We need 1,000 shields a year to carry a 180 °C heater pan above an ABS tub. From the spindle's axis, x right and y rear: a 60 mm fan turns in the shield's plane. The pan stands 8 mm higher on spacers, with M3 screws from above at x ±29, y ±28.5. Two 15 mm disc switches hang from the pan through the shield, at 45 mm radius, 21° either side of the rear. A third lies flat under the shield at 55 mm radius, 45° left of the rear, with M3 screws 24 mm apart. Three M3 pillars hold the shield, and a collar on it, 5 mm above the tub, at 77.8 mm radius at 30°, 150° and 270° from x. An M3 earth stud is at y 76, and two 6 mm lead grommets are at x -47, y ±12. The tub's spill kerb, 4 mm high, is 173 mm across.

Everything that meets this part meets it in one plane, so it can be a flat ring, laser-cut from 1 mm aluminium without a bend. Aluminium spreads the heat sideways. The cut-out underneath therefore feels the shield as a whole and not one hot spot.

The outside is 174 mm across, just over the spill kerb, so drips from the edge fall outside it. The middle hole is 64 mm, which leaves the fan 2 mm all round.

Two 17 mm holes let the pan's switches hang through with 1 mm of air, so they touch only the pan and read its temperature.

Once the shield is in place, nobody can hold a loose nut in the 5 mm under it or the 8 mm under the pan. The four pan screws and the two of the cut-out therefore go into M3 clinch nuts, pressed into 4.2 mm holes. Pillars and earth stud have 3.4 mm clearance holes.

The part in CadQuery (millimetres):

```python
"""Heat shield. Carries the cup on its spacers; the fan in its middle blows between them, and up between cup and collar."""

import math

import cadquery as cq

M3_CLEAR = 3.4
CLINCH_HOLE = 4.2
COLLAR_EARTH = (0, 76)
LOCK_R = 77.5
LOCK_ANGLES = (35, 155, 275)
TAB_SCREW = 7
SHIELD_T = 1
HEATER_PITCH = (58, 57)
COLLAR_FLANGE_R = 87
FAN_D = 60
FAN_PLAY = 2
LEAD_HOLES, LEAD_HOLE_D = [(-47, 12), (-47, -12)], 6
STAT_PITCH = 24
STAT_D = 15
STAT_R, STAT_SPREAD = 45, 21  # thermostat and thermal fuse lie flat on the cup, left and right of the rear, and feel the same heat
CUTOUT_R, CUTOUT_TURN = 55, 45  # the cut-out lies flat on the shield, so far left of the rear


def turned(point, angle):
    x, y = point
    c, s = math.cos(math.radians(angle)), math.sin(math.radians(angle))
    return (x * c - y * s, x * s + y * c)


def pair(centre, pitch):
    """Two places side by side along x."""
    return [(centre[0] + s * pitch / 2, centre[1]) for s in (1, -1)]


HEATER_SCREWS = [p for s in (1, -1) for p in pair((0, s * HEATER_PITCH[1] / 2), HEATER_PITCH[0])]
LOCK_SCREWS = [turned((LOCK_R, -TAB_SCREW), a) for a in LOCK_ANGLES]
STAT_AT = turned((0, STAT_R), STAT_SPREAD)
FUSE_AT = turned((0, STAT_R), -STAT_SPREAD)
CUTOUT_SCREWS = [turned(p, CUTOUT_TURN) for p in pair((0, CUTOUT_R), STAT_PITCH)]

shield = cq.Workplane("XY").circle(COLLAR_FLANGE_R).extrude(SHIELD_T)
for places, d in (
    ([(0, 0)], FAN_D + 2 * FAN_PLAY),
    ([STAT_AT, FUSE_AT], STAT_D + 2),
    (HEATER_SCREWS + CUTOUT_SCREWS, CLINCH_HOLE),
    ([*LOCK_SCREWS, COLLAR_EARTH], M3_CLEAR),
    (LEAD_HOLES, LEAD_HOLE_D),
):
    shield = shield.pushPoints(places).circle(d / 2).cutThruAll()

result = shield
```
